In a 690 V air circuit breaker the arc is drawn on a separate fixed tip, 20 mm wide, 15 high and 3 thick, which has to stand above the main contact bar with its centre 11.3 mm over the bar's top face and its back flush with the bar's front end. This piece backs that tip and joins it to the bar; two M5 screws, 22 mm apart and 5 mm behind the front end, come down through the 40 mm wide foot of a steel arc runner on top of it and into the bar. Two fingers press on the tip with 28 N each, the current may peak at 165 kA for some milliseconds amid hot gas, and 8,000 pieces are needed a year.

The tip's lower edge is 3.8 mm above the bar, so the bar itself can't back it. A plain copper block fills that step and gives a short path for the fault current. Copper also takes the brazed tip well, and silvering keeps the clamped joint with the bar at low resistance.

The block is sawn from 12.7 × 19.05 mm flat bar, so only its length and two holes have to be made. The 19.05 mm stands upright: the tip reaches 18.8 mm above the bar and is backed over its whole height. The length of 40 mm matches the runner's foot.

Two 5.5 mm clearance holes let the runner's own screws clamp runner, block and bar together, so the block needs no fixings of its own. They leave 2.2 mm of copper behind the front face and about 460 mm² of contact on the bar, 40 × 12.7 less the holes.

The model, in CadQuery:

```python
"""Arcing block. It carries the fixed arcing tip. The runner's screws clamp it on the main contact bar.

The origin is the middle of the block's foot: on the bar's top face, 6.35 behind the bar's front end. The tip sits on the -y face.
CONTACT_Y, BLOCK_Y and the screws' y are depths in the breaker, where the bar's front end lies at 106.
"""

import cadquery as cq

CLEAR = {3: 3.4, 4: 4.5, 5: 5.5, 6: 6.6, 8: 9, 10: 11}
CONTACT_Y = 103
FIXED_TIP_T = 3
ARCING_BLOCK = (12.7, 19.05)
BLOCK_Y = CONTACT_Y + FIXED_TIP_T + ARCING_BLOCK[0] / 2
RUNNER_W = 40
RUNNER_SCREWS = [(-11, 111), (11, 111)]


result = (
    cq.Workplane("XY")
    .rect(RUNNER_W, ARCING_BLOCK[0])
    .extrude(ARCING_BLOCK[1])
    .pushPoints([(x, y - BLOCK_Y) for x, y in RUNNER_SCREWS])
    .circle(CLEAR[5] / 2)
    .cutThruAll()
)
```
